- One sits on each end of a telescope's focusing shaft; finger and thumb turn it. That makes 120,000 a year.
- The shaft is steel, 5 mm across, knurled over its last 8 mm. Its end is 27 mm from the telescope's centre plane, and this is the datum for what follows.
- The focuser's barrel runs across the shaft, 20 mm above it, with a radius of 16.9 mm. The pinion's box reaches 9.2 mm from the centre plane.
- A bright trim disc, 26 mm across and 2.7 mm thick, is to be let into the outer face and glued.
- Turning takes up to 35 N·mm, and fine focus needs a light touch.
- Cold fingers, perhaps gloves; -10 to +40 °C.

A large rim makes fine focus easy. At 31 mm diameter, 35 N·mm needs only 35 / 15.5 = 2.3 N at the rim. The knob's inner end stops 19 mm from the centre plane, so it clears the barrel.

It is an ABS moulding, shaped as a cup: a rim 12 mm wide with a wall of about 1.8 mm, a 2 mm web, and a central boss. Thin, even walls keep sink marks off the visible rim, and everything draws along the axis.

The boss is pressed on the knurls over their full 8 mm. Its bore is 4.91 mm for the 2 mm next to the shaft's end and then opens slightly toward the mouth. The shaft enters freely, and the tight band bites on the knurls at the end of the stroke, with no screw.

The outer face has a recess 3 mm deep and 26.2 mm across, so the disc sits 0.3 mm below the rim and is not rubbed.

The part in FreeCAD (millimetres):

```python
"""Focus knob. z runs from the outer face toward the shaft."""

import FreeCAD as App
import Part
from FreeCAD import Vector

LAND = 2
SHAFT_D, SHAFT_HALF, KNURL_L, KNOB_R, KNOB_W, KNOB_Y, DISH_R = 5, 27, 8, 15.5, 12, 32, 13

seat, bore = KNOB_Y - SHAFT_HALF, SHAFT_D / 2 - 0.045

profile = [
    (0, 3), (DISH_R + 0.1, 3), (DISH_R + 0.15, 0), (KNOB_R - 0.7, 0),
    (KNOB_R - 0.15, 0.6), (KNOB_R, KNOB_W), (KNOB_R - 1.8, KNOB_W),
    (KNOB_R - 1.9, seat), (4.6, seat), (4.5, seat + KNURL_L),
    (bore + 0.07, seat + KNURL_L), (bore, seat + LAND), (bore, seat), (0, seat),
]
wire = Part.makePolygon([Vector(r, 0, z) for r, z in profile + profile[:1]])
result = Part.Face(wire).revolve(Vector(0, 0, 0), Vector(0, 0, 1), 360)

Part.show(result)
```
